- Three of these stiffen the long belly hatch of a drone, at the middle and 48 mm to each side.
- Hatch: 0.8 mm plastic, 192 mm wide and 558 mm long, held along its front edge and by magnets near its rear edge.
- Datum: the hatch's front edge and its inner face. The face is flat to 486 mm, then rises inward by about 0.6 mm at 506 and 1.7 mm at 522.
- The front hook's foot ends at 20 mm; the rear ledge begins at 530 mm.
- To open, the hatch tilts down at the rear, slides 7 mm aft and drops off.
- Free height above the inner face: 25 mm, under the battery and its straps.
- Load: 250 Pa of suction. Mass matters, as in any aircraft.
- 300 a year, in damp air.

The hatch sees 0.192 × 0.558 × 250 = 27 N, or 9 N for each stringer, which gives about 620 N mm of bending over its length.

I use 2 mm plywood on edge, laser-cut and varnished, and 18 mm high because there is room for it. A row of eighteen 10 mm holes takes out about a fifth of the sheet. At a hole, 5 mm of wood remains above and 3 mm below, and the stress there is about 8 MPa.

The foot is cut to the hatch's own curve at the rear, so the glue line stays thin where the belly sweeps up. The stringer runs from just behind the hook to 522 mm. After the 7 mm slide it still clears the rear ledge by 1 mm. The ends taper to 4 mm over a length of 120 mm.

CAD program (build123d, mm):

```python
"""Belly stringer. Drawn flat, with x aft and y up into the drone; the hatch's front edge is at x = -166, and its flat inner face at y = -101.2.
It runs from the hook to just short of the rear ledge, and its foot follows the hatch."""

import functools
import math
from bisect import bisect
from build123d import *

FIT = 0.3  # play of printed and laser-cut pieces
PLY = 2
BODY_DRAFT = 1.5
BODY_ROWS = [
    (-602, 4, 64, 71, 67.5, 0.8, 0.8, 0.8, 0.8),
    (-599, 10, 58, 76, 67.5, 0.8, 0.8, 0.8, 0.8),
    (-592, 17, 49, 81, 67.5, 0.8, 0.8, 0.8, 0.8),
    (-578, 25, 36, 85, 67.5, 0.8, 0.8, 0.8, 0.8),
    (-540, 43, 6, 88, 66, 0.8, 0.8, 0.7, 0.8),
    (-480, 71, -33, 91, 60, 0.68, 0.72, 0.55, 0.8),
    (-420, 99, -67, 92, 47, 0.47, 0.56, 0.42, 0.7),
    (-365, 123, -90, 92, 25, 0.36, 0.5, 0.33, 0.55),
    (-338, 132, -98, 92, 12, 0.33, 0.52, 0.3, 0.5),
    (-310, 136, -101, 92, 3, 0.31, 0.55, 0.29, 0.46),
    (-280, 136, -102, 92, 0, 0.29, 0.55, 0.29, 0.46),
    (150, 136, -102, 92, 0, 0.29, 0.55, 0.29, 0.46),
    (260, 136, -102, 84, 0, 0.29, 0.5, 0.32, 0.5),
    (320, 134, -102, 74, 0, 0.29, 0.5, 0.36, 0.55),
    (360, 127, -100, 63, 0, 0.35, 0.52, 0.42, 0.6),
    (395, 111, -88, 48, 0, 0.48, 0.6, 0.5, 0.7),
    (420, 86, -61, 32, 0, 0.6, 0.7, 0.6, 0.8),
    (431, 56, -31, 17, 0, 0.7, 0.8, 0.7, 0.8),
    (435, 20, -8, 5, 0, 0.8, 0.8, 0.8, 0.8),
]
BODY_CUTS = (-602, -599.6, -596, -590.5, -583, -573, -560, -543, -522, -498, -472, -446, -420, -396, -374, -355, -338, -322, -306, -290, -273, -254, -230, -200, -160, -110, -55, 0, 55, 105,
             150, 190, 226, 258, 286, 310, 331, 350, 366, 380, 392, 403, 412, 419, 424.5, 428.5, 431.5, 433.3, 434.4, 435)
SHOULDER_Y, HALF_WIDTH, BELLY, BACK = BODY_ROWS[10][:4]
HATCH_WALL = 0.8
BELLY_HATCH = (96, -166, 392, 6, 30)
SILL_IN = 7
BELLY_SILL_END = 300
HOOK_FOOT = 12
STRINGER_END = 4
STRINGER_TAPER = 60
BELLY_STRINGER_END, BELLY_STRINGER_H, STRINGER_HOLE_D, STRINGER_HOLE_PITCH = 356, 18, 10, 16  # three on the belly hatch


def between(rows, x):
    """The row at x, on curves through the given rows that never overshoot them."""
    k = min(max(bisect([r[0] for r in rows], x) - 1, 0), len(rows) - 2)
    rate = lambda j, i: (rows[j + 1][i] - rows[j][i]) / (rows[j + 1][0] - rows[j][0])

    def slope(j, i):
        p, q = rate(max(j - 1, 0), i), rate(min(j, len(rows) - 2), i)
        return 2 * p * q / (p + q) if p * q > 0 else 0

    h = rows[k + 1][0] - rows[k][0]
    t = (x - rows[k][0]) / h
    return (x, *((1 + 2 * t) * (1 - t) ** 2 * rows[k][i] + t * (1 - t) ** 2 * h * slope(k, i) + t * t * (3 - 2 * t) * rows[k + 1][i] + t * t * (t - 1) * h * slope(k + 1, i) for i in range(1, len(rows[0]))))


def inset(rings, wall, along):
    """Rings of points moved by wall along the normal of the surface that they span. The first and last stay square to along."""
    out = []
    for i, ring in enumerate(rings):
        row = []
        for j, p in enumerate(ring):
            ways = [(b - a).normalized() for a, b in zip(ring[max(j - 1, 0):j + 1], ring[max(j, 1):j + 2])]
            normal = (ways[0] + ways[-1]).cross(rings[min(i + 1, len(rings) - 1)][j] - rings[max(i - 1, 0)][j]).normalized()
            if i in (0, len(rings) - 1):
                normal -= along * normal.dot(along)
            row.append(p + normal * wall)
        out.append(row)
    return out


def arch(y, side, past):
    """Control points of the body's upper (1) or lower (-1) half section at y; it runs on by past beyond the parting line."""
    _, half, belly, back, mid, *shares = between(BODY_ROWS, y)
    depth, wide, high = (back - mid, *shares[2:]) if side > 0 else (mid - belly, *shares[:2])
    lean, cx, cz = math.tan(math.radians(BODY_DRAFT)), wide * half, high * depth
    wall = [-past, 0, (depth - cz) * 0.6, depth - cz, depth - cz * (0.5 + 0.28 * high)]
    quarter = [(half - lean * h, h) for h in wall] + [(half - cx * (0.5 + 0.28 * wide), depth), (half - cx, depth), ((half - cx) * 0.8, depth)]
    return [Vector(x, y, mid + side * h) for x, h in quarter + [(0, depth)] + [(-x, h) for x, h in quarter[::-1]]]


def closed_bspline(points):
    spans = len(points) - 3
    curve = Edge.make_bspline(points, [0] * 3 + list(range(spans + 1)) + [spans] * 3, 3)
    return Wire([curve, Edge.make_line(points[-1], points[0])])


@functools.cache
def trunk(side, wall=0.0):
    """Half the body without its stubs, wall inside the outer face."""
    rings = [arch(y, side, 6 if wall else 5) for y in BODY_CUTS]
    if wall:
        rings[1:-1] = inset(rings, side * wall, Vector(0, 1, 0))[1:-1]
        for end, shift in ((0, wall), (-1, -wall)):
            rings[end] = [p + Vector(0, shift, 0) for p in rings[end]]
    return Solid.make_loft([closed_bspline(ring) for ring in rings])


def meets(shape, start, direction):
    """The point and the outward normal where a ray from start, inside that shape, leaves it."""
    start, direction = Vector(start), Vector(direction)
    ahead = [hit for hit in shape.find_intersection_points(Axis(start, direction)) if (hit[0] - start).dot(direction) > 0]
    return min(ahead, key=lambda hit: (hit[0] - start).length)


def spaced(ends, count):
    return [ends[0] + (ends[1] - ends[0]) * k / count for k in range(count + 1)]


HATCH_INSIDE = HATCH_WALL + 0.05  # with the glue line
STRINGER_START = SILL_IN + HOOK_FOOT + 1 + FIT  # from a hatch's front edge

front, rear = BELLY_HATCH[1] + STRINGER_START, BELLY_STRINGER_END
foot = [(y, meets(trunk(-1, HATCH_INSIDE), (0, y, -40), (0, 0, -1))[0].Z) for y in spaced((BELLY_SILL_END, rear), 4)]
level = BELLY + HATCH_INSIDE
with BuildPart() as stringer:
    with BuildSketch():
        with BuildLine():
            Spline(foot)
            Polyline(foot[-1], (rear, foot[-1][1] + STRINGER_END), (rear - 2 * STRINGER_TAPER, level + BELLY_STRINGER_H), (front + 2 * STRINGER_TAPER, level + BELLY_STRINGER_H),
                     (front, level + STRINGER_END), (front, level), foot[0])
        make_face()
        with Locations(((front + rear) / 2, level + BELLY_STRINGER_H / 2 - 1)):
            with GridLocations(STRINGER_HOLE_PITCH, 0, round((rear - front - 3.5 * STRINGER_TAPER) / STRINGER_HOLE_PITCH), 1):
                Circle(STRINGER_HOLE_D / 2, mode=Mode.SUBTRACT)
    extrude(amount=PLY)

result = stringer.part
```
